The rear of a small indoor robot rests on one trailing wheel, which this is.

- It turns on a fixed cross-shaped acetal axle, 4.7 mm across its four ribs, each 1.8 mm wide.
- The axle's middle must run 11 mm above the floor, as this sets the robot's lean.
- The fork's cheeks are 8.2 mm apart. Above the axle there are 20 mm of room.
- A child may set the whole robot down on it: 10 N.
- It rolls at up to 0.4 m/s and is dragged sideways when the fork swivels, so it should slide easily and not grip.
- 100,000 a year.

An axle 11 mm up fixes a 22 mm wheel. Since it should slide when the fork swivels, it gets no tyre: a bare ABS rim will do, injection moulded in one piece.

It is 7.6 mm wide, which leaves 0.3 mm to each cheek. The bore is 4.9 mm in the middle and opens to 5.1 mm at the ends, so it runs free on the 4.7 mm axle and both halves of the mould release. As the bore opens both ways, a rib bears only near its middle. Once the crest there has bedded in by 0.013 mm, it bears over 1 mm. If one rib takes the whole 10 N, the pressure is then 10 / (1.8 x 1) = 5.6 MPa. ABS yields at about 40 MPa, so setting the robot down doesn't crush the bore. Rolling wears it: over 10 km it slides 10,000 x 4.9 / 22 = 2,200 m on the rib. Dry ABS loses about 0.0001 mm³ per newton and metre, so even the whole 10 N would take off only 2.2 mm³, which is 0.06 mm deep at the crest. So it needs no bearing.

A solid disc this wide would sink as it cools. I leave a 2 mm rim, an 8 mm hub and a 1.6 mm web between them. The tread falls away slightly from its middle to both sides, which gives the mould its draft, and its edges are bevelled.

The part in OpenSCAD (millimetres):

```openscad
// Caster wheel.

$fn = 96;

BEAM_W = 7.6;
HOLE_D = 4.9;
BUSH_D = 7.4;
CASTER_D = 22;
CASTER_RIM = 2;
CASTER_WEB = 1.6;

// A profile of (radius, z) revolved about z.
module turned(points) {
    rotate_extrude()
        polygon(points);
}

r = CASTER_D / 2;
half = BEAM_W / 2;
lean = 0.1;
side = [
    [r - 0.3, half - 1],
    [r - 0.9, half],
    [r - CASTER_RIM, half],
    [r - CASTER_RIM - lean, CASTER_WEB / 2],
    [BUSH_D / 2 + 0.3 + lean, CASTER_WEB / 2],
    [BUSH_D / 2 + 0.3, half],
    [HOLE_D / 2 + lean, half]
];

turned(concat(
    [[HOLE_D / 2, 0]],
    [for (i = [len(side) - 1 : -1 : 0]) [side[i][0], -side[i][1]]],
    [[r, 0]],
    side
));
```
